We need the seat on top of each post where a gantry's bridge lands. Take the post's centre as zero, x toward mid-span, y outward. The post is 250 x 150 mm. A knee brace 120 mm wide meets the seat's underside from x 125 to 367. A cross tie 250 mm wide joins the post's inner side just below, and another sits above it on the bridge.

The bridge's end plate, 20 mm thick, has holes for M20 screws at x -130, 40, 210 and 380 on y 110, and at x 210 and 380 on y -110. It has 12 mm pin holes at x 295, y ±110. Screws go in from above. Each corner carries about 9 kN down and 2 kN along the bridge. Indoors; 120 a year.

The seat must spread a post's load into a longer joint and take six M20 screws from above. I use S235 plate, laser cut, because it welds straight to post and knee.

It is 20 mm thick, which gives an M20 thread one diameter of engagement. No nuts are then needed beside the knee and tie. The outline is 590 x 280 mm, from x -175 to 415. That leaves 30 mm outside the screw rows and carries the plate past the knee's end at 367. The inner row has only two screws, since the ties occupy the rest.

Welding pulls a plate like this, so the M20 holes are drilled and tapped afterwards. The two 12 mm pin holes are also drilled after welding, together with the bridge's plate, so that the corner goes back to the same place on site.

The model, in CadQuery:

```python
"""Cap plate."""

import cadquery as cq


def row(first, pitch, count):
    return [first + k * pitch for k in range(count)]


CORNER = 5
PLATE = 20
CAP, CAP_OFFSET = (590, 280), 120
CAP_ROW, CAP_COLUMNS = 110, row(-130, 170, 4)
CAP_BOLTS = [(x, CAP_ROW) for x in CAP_COLUMNS] + [(x, -CAP_ROW) for x in CAP_COLUMNS[2:]]
DOWEL, CAP_DOWELS = 12, [(295, CAP_ROW), (295, -CAP_ROW)]  # spring pins
bolt_hole = 20

result = (
    cq.Workplane("XY")
    .center(CAP_OFFSET, 0)
    .rect(*CAP)
    .extrude(PLATE)
    .edges("|Z")
    .fillet(CORNER)
    .faces(">Z")
    .workplane(origin=(0, 0, 0))
    .pushPoints(CAP_BOLTS)
    .hole(bolt_hole)
    .pushPoints(CAP_DOWELS)
    .hole(DOWEL)
)
```
